All the drive electronics of a mobile robot, about 4 kg with their housing, stand on this part, which lies flat on a steel tray. The datum is its centre, x forward. Four M4 threads in the tray are at x = -102 and 172, y = ±79.5 mm; the tray ends at x = -111 mm. Four driver boards, 60 × 116 mm, are centred at x = ±74 and ±139, y = -6 mm, each on six M3 points at ±26 mm in x and -54, 6 and 54 mm in y from its centre. A controller board at (0, 34) needs four M3 points, 72 × 48 mm apart. Two switchgear units at (-32, -32) and (-3, -32) each need two M3 fixings, 60 mm apart in y. A cover, 364 × 138 mm, stands on M4 pillars at (±173.5, ±60.5). The drivers shed heat downward. 100 a year, indoors.

The underside has to lie flat on the tray, so no screw head may show there. All standoffs and studs are self-clinching and pressed in flush. Mild steel is soft enough for them and conducts the drivers' heat better than stainless.

The plate is 364 mm long, like the cover, and 180 mm wide. That leaves a 21 mm strip along each side of the cover, and the four 4.5 mm tray holes lie in the middle of it, so the base can be screwed down with the boards already on it. At 3 mm thick, it carries the rear 71 mm that overhangs the tray.

The outline, with 8 mm corners, is laser-cut. The clinch holes are drilled to size, because their fit holds the fasteners: 28 of 4.2 mm for boards, four of 4 mm for pillars and four of 3 mm for switchgear. Eight further holes lie in the side strips. Powder coating protects the steel.

The part in CadQuery (millimetres):

```python
"""Housing base."""

import cadquery as cq

CLEAR = {2: 2.2, 3: 3.4, 4: 4.5, 5: 5.5, 6: 6.6, 8: 9}
HOUSING_L = 364
HOUSING_W = 138
BASE_W = 180
BASE_T = 3
BASE_R = 8
PILLAR_IN = 8.5
PILLARS = [(x * (HOUSING_L / 2 - PILLAR_IN), y * (HOUSING_W / 2 - PILLAR_IN)) for x in (-1, 1) for y in (-1, 1)]
FLANGE_Y = (BASE_W + HOUSING_W) / 4
BASE_SCREWS = [(x, y * FLANGE_Y) for x in (-102, 172) for y in (-1, 1)]
BASE_HOLES = [(x, y * FLANGE_Y, d) for x, d in ((-141, 7), (0, CLEAR[4]), (102, CLEAR[4]), (141, CLEAR[4])) for y in (-1, 1)]
STANDOFF_D = 4.2
DRIVER_PITCH = 52
DRIVER_ROWS = (-54, 6, 54)
DRIVER_Y = -6
DRIVERS = {"front left": (74, DRIVER_Y), "front right": (139, DRIVER_Y), "rear left": (-74, DRIVER_Y), "rear right": (-139, DRIVER_Y)}
CONTROLLER_AT = (0, 34)
CONTROLLER_PITCH = (72, 48)
GEAR = {"Fuse holder": (-32, -32), "Contactor": (-3, -32)}
GEAR_PITCH = 60
DRIVER_HOLES = [(x * DRIVER_PITCH / 2, y) for x in (-1, 1) for y in DRIVER_ROWS]
CONTROLLER_HOLES = [(x * CONTROLLER_PITCH[0] / 2, y * CONTROLLER_PITCH[1] / 2) for x in (-1, 1) for y in (-1, 1)]
STANDOFFS = [(x + u, y + v) for x, y in DRIVERS.values() for u, v in DRIVER_HOLES] + [(CONTROLLER_AT[0] + u, CONTROLLER_AT[1] + v) for u, v in CONTROLLER_HOLES]
GEAR_STUDS = [(x, y + v * GEAR_PITCH / 2) for x, y in GEAR.values() for v in (-1, 1)]
CLINCH_HOLES = [(STANDOFFS, STANDOFF_D), (PILLARS, 4), (GEAR_STUDS, 3)]

part = (
    cq.Workplane("XY")
    .box(HOUSING_L, BASE_W, BASE_T, centered=(True, True, False))
    .edges("|Z")
    .fillet(BASE_R)
    .faces(">Z")
    .workplane(origin=(0, 0, BASE_T))
)
for x, y, diameter in BASE_HOLES:
    part = part.pushPoints([(x, y)]).hole(diameter)
part = part.pushPoints(BASE_SCREWS).hole(CLEAR[4])
for places, diameter in CLINCH_HOLES:
    part = part.pushPoints(places).hole(diameter)

result = part
```
